Design the first gear of a fan's sweep drive. A right-handed, single-start steel worm of module 0.6, with a pitch diameter of 6.8 mm, crosses 18.4 mm from the wheel's axis and turns at up to 1,300 rpm. Heights are from the worm's axis. The wheel runs in two fixed rings: one of 14.85 to 14.92 mm bore from -12 to -9 mm, with a shoulder at -12.1, and one of 14.96 to 15.04 mm from +4.5 to +7.5 mm, under a lid. A 10 mm spindle passes through it, carrying two opposed 3 mm balls, sprung outward with 8 N, that reach 5.8 mm from the axis. At +3.5 mm the wheel must drive the balls and let them slip at about 0.19 N m; the spindle can also be pulled up by 8 mm, out of engagement, with a click. Greased, beside a warm motor; 200,000 a year.

The centre distance settles the gear: 18.4 - 3.4 = 15 mm of pitch radius, so 50 teeth of module 0.6. At the slip torque the teeth carry only 0.19 / 0.015 = 13 N, and acetal does that with little wear on a steel worm.

The teeth slant by the worm's lead angle, atan(0.6 / 6.8) = 5 degrees. Slanted teeth would normally have to be screwed out of the mould. Here the mould parts half way up the 5 mm face, and the half of each flank that would overhang is cut back straight, so both halves draw.

The hub is 14.85 mm at the middle and tapers both ways, which leaves about 0.28 mm of play in each ring. A tight hub would seize as it warms.

Four grooves in the 10.2 mm bore hold the balls, about 0.7 mm deep at their seat. They are open and flared at the bottom for assembly, and run out toward the top, where the balls click over as the spindle rises. The web is thinned to 2.4 mm.

CAD program (FreeCAD, mm):

```python
"""Worm wheel. Its teeth slant right-handed by the worm's lead angle of 5 degrees; the half of each flank that would overhang is cut back straight."""

import FreeCAD as App
import Part
from FreeCAD import Vector
from math import acos, cos, degrees, pi, radians, sin, sqrt, tan

SPRINGS = {  # wire, outside, active coils, free length, fitted length
    "clutch": (0.5, 3, 6, 7.6, 6.4)}  # 8 N
SHAFT_D = 8
WORM_MODULE = 0.6
WHEEL_TEETH = 50
WHEEL_FACE = 5
BACKLASH = 0.07
CASE_TOP = 7.5
BARREL_D = 10
WHEEL_HUB_D = 15
WHEEL_LOW = -12
WHEEL_JOURNAL_D = WHEEL_HUB_D - 0.15  # the wheel's hub runs with 0.28 of play in case and lid, and grows beside the warm motor
BALL_D = 3
BALL_Z = 3.5
BALL_GROOVE_R = 1.9
BALL_RIDGE = 0.73


def polar(r, angle):
    return Vector(r * cos(radians(angle)), r * sin(radians(angle)), 0)


def peg(d, z0, z1, draft=0.65):
    """A round boss or hole, d across at z0, that narrows by its draft toward z1."""
    height = abs(z1 - z0)
    return Part.makeCone(d / 2, d / 2 - height * tan(radians(draft)), height, Vector(0, 0, z0), Vector(0, 0, z1 - z0))


def teeth(module, count, backlash=BACKLASH):
    """The outline of an involute gear, 20 degrees, with a tooth on +x."""
    pitch = module * count / 2
    base, root, tip = pitch * cos(radians(20)), pitch - 1.25 * module, pitch + module
    half = (pi * module / 2 - backlash) / (2 * pitch) + tan(radians(20)) - radians(20)
    flank = [(r, degrees(half - tan(acos(base / r)) + acos(base / r))) for r in (root, (root + tip) / 2, tip)]
    step, foot = 360 / count, flank[0][1]
    edges = []
    for k in range(count):
        rise = [polar(r, k * step - a) for r, a in flank]
        fall = [polar(r, k * step + a) for r, a in reversed(flank)]
        following = polar(root, (k + 1) % count * step - foot)
        edges += [
            Part.Arc(*rise).toShape(),
            Part.LineSegment(rise[2], fall[0]).toShape(),
            Part.Arc(*fall).toShape(),
            Part.LineSegment(fall[2], following).toShape()]
    return Part.Wire(edges)


WHEEL_TOP = CASE_TOP - 0.2
CLUTCH_END = SPRINGS["clutch"][4] / 2
BALL_X = CLUTCH_END + sqrt((BALL_D / 2) ** 2 - (SPRINGS["clutch"][1] / 2 - SPRINGS["clutch"][0]) ** 2)  # each ball sits in an end coil


def clutch_bore(mouth, seat, ridge, grooves):
    """The bore for the spindle, with grooves that the balls sit in at seat. They run out toward ridge, over which the spindle clicks with 5 to 10 N."""
    centre, side = BALL_X + BALL_D / 2 + 0.01 - BALL_GROOVE_R, 1 if ridge > seat else -1
    draft = abs(mouth - seat) * tan(radians(0.6))
    sections = [
        Part.Wire(Part.makeCircle(BALL_GROOVE_R, Vector(centre + out, 0, z), Vector(0, 0, 1)))
        for z, out in ((mouth, draft + 0.55), (mouth + side * 1.5, draft), (seat + side * 0.15, 0), (ridge, -BALL_RIDGE - 0.02))]  # the flared mouth leads the balls in
    groove = Part.makeLoft(sections, True, True)
    bore = peg(BARREL_D + 0.2 + 2 * abs(mouth - ridge) * tan(radians(0.55)), mouth, ridge, draft=0.55)
    return bore.multiFuse([
        groove.rotated(Vector(0, 0, 0), Vector(0, 0, 1), k * 360 / grooves) for k in range(grooves)])


pitch, half = WORM_MODULE * WHEEL_TEETH / 2, WHEEL_FACE / 2
rim, lean = pitch - 2.6, half * WORM_MODULE / (SHAFT_D - 2 * WORM_MODULE)
sections = []
for side in (-1, 0, 1):
    outline = teeth(WORM_MODULE, WHEEL_TEETH, backlash=BACKLASH + lean * abs(side))
    outline.Placement = App.Placement(
        Vector(0, 0, side * half), App.Rotation(Vector(0, 0, 1), degrees(side * lean / 2 / pitch)))
    sections.append(outline)
wheel = Part.makeLoft(sections, True, True)
for side in (-1, 1):
    wheel = wheel.cut(Part.makeCone(rim - 0.1, rim, half - 1.2, Vector(0, 0, side * 1.2), Vector(0, 0, side)))

wheel = wheel.multiFuse([
    peg(WHEEL_JOURNAL_D, 0, WHEEL_TOP),
    peg(WHEEL_JOURNAL_D, 0, WHEEL_LOW)])
result = wheel.cut(clutch_bore(WHEEL_LOW, BALL_Z, WHEEL_TOP, 4))
Part.show(result)
```
